Behind a rover's battery hatch, this piece turns 90° with an outside lever to lock the hatch and draw it home. Measured in mm from the latch axis and the hatch's inner face, the lever's 9 shaft has four flats, 7 across, from 0.2 to 7.2 deep, and an M2 screw along it ends at 13.2. The lintel's edge is 9 above the axis, its back level with the hatch. A 3.5 ball, sprung 1 out of a nose 8.1 to one side and 4 deep, must hold both end positions. At shut a stop stands 4 to the ball's side, from 9.3 up; at open another lies 4 below the axis, 8 to 13 out on the far side. The battery begins 15.5 deep, a hand may put 50 N on the 29 lever, and six are made a year.

Shut, the cam must catch the lintel; open, it must clear it. A 16 mm disc stays 1 mm below the lintel's edge, and an 8 mm wide arm reaches 12 mm from the axis, 3 mm behind the lintel. A ramp on the arm's leading edge, 3 mm long and 1.2 mm deep, pulls the hatch in as it turns.

Two V notches, 90° apart in the disc's rim, receive the ball at shut and at open. The arm's sides meet the stops. The lever's 1.45 N m puts about 143 N on the shut stop, over some 6.6 mm² beside the ramp: 22 MPa.

The torque comes in through a 7.3 mm square socket, 7 mm deep, in a 14 mm hub. Behind it an 8 mm boss holds a threaded insert for the screw, and ends 2.3 mm short of the battery. PA12 powder printing makes socket, notches and ramp in one piece, lying flat.

CAD program (CadQuery, mm):

```python
"""Latch cam. Its arm lies behind the lintel; the detent's ball drops into one notch at shut and into the other at open.

Drawn shut: +y points up to the lintel and +x to the ball. Its front, z = 0, lies 0.2 behind the hatch's inner face, and depth runs along -z.
"""

import math
import cadquery as cq

M2_CLEAR = 2.4
M2_INSERT = (3, 4)
LEAD_IN = 0.4
LATCH_TURN = 90
JOURNAL_D = 9
SQUARE = 7
SQUARE_L = 7
SQUARE_FIT = 0.15
CAM_D = 16
CAM_W = 8
CAM_T = 5.5
CAM_UP = 12
CAM_RAMP = (3, 1.2)
CAM_HUB, CAM_BOSS = (14, 9), (8, 13)  # round the square and round the insert: diameter, depth
NOTCH_ANGLE = 80
PLUNGER_GAP = 0.1
PLUNGER_BALL = 3.5  # ball diameter
PLUNGER_S = 1  # stroke; the ball stands out as far


def latch_square(fit=0.0):
    """The section that drives the cam: four flats on the journal."""
    return cq.Sketch().circle(JOURNAL_D / 2 + fit).rect(SQUARE + 2 * fit, SQUARE + 2 * fit, mode="i")


half = math.radians(NOTCH_ANGLE / 2)
root = CAM_D / 2 + PLUNGER_GAP - PLUNGER_S + PLUNGER_BALL / 2 * (1 - 1 / math.sin(half))

arm = (
    cq.Workplane("XY")
    .center(0, CAM_UP / 2)
    .rect(CAM_W, CAM_UP)
    .extrude(-CAM_T)
    .edges("|Z")
    .fillet(1)
)
notch = (
    cq.Workplane("XY")
    .polyline([(root, 0), (root + 3, -3 * math.tan(half)), (root + 3, 3 * math.tan(half))])
    .close()
    .extrude(-CAM_T)
)
# ramp, which draws the hatch home
ramp = (
    cq.Workplane("XZ", origin=(0, CAM_UP, 0))
    .polyline([(CAM_W / 2 - CAM_RAMP[0], 0), (CAM_W / 2, -CAM_RAMP[1]), (CAM_W / 2, 0)])
    .close()
    .extrude(CAM_UP - CAM_D / 2)
)

cam = (
    cq.Workplane("XY")
    .circle(CAM_D / 2)
    .extrude(-CAM_T)
    .union(arm)
    .faces("<Z")
    .edges()
    .chamfer(LEAD_IN)
    .cut(notch)
    .cut(notch.rotate((0, 0, 0), (0, 0, 1), -LATCH_TURN))
    .cut(ramp)
)
for d, depth in (CAM_HUB, CAM_BOSS):
    cam = cam.union(cq.Workplane("XY", origin=(0, 0, -CAM_T)).circle(d / 2).extrude(CAM_T - depth))

cam = (
    cam.cut(cq.Workplane("XY").placeSketch(latch_square(SQUARE_FIT)).extrude(-SQUARE_L))
    .edges(cq.selectors.BoxSelector((-5, -5, -0.1), (5, 5, 0.1), boundingbox=True))
    .chamfer(0.3)
)
cam = (
    cam.faces("<Z")
    .workplane(origin=(0, 0, 0))
    .cboreHole(M2_CLEAR, *M2_INSERT)
    .faces("<Z")
    .edges(cq.selectors.RadiusNthSelector(0))
    .chamfer(0.3)
)

result = cam
```
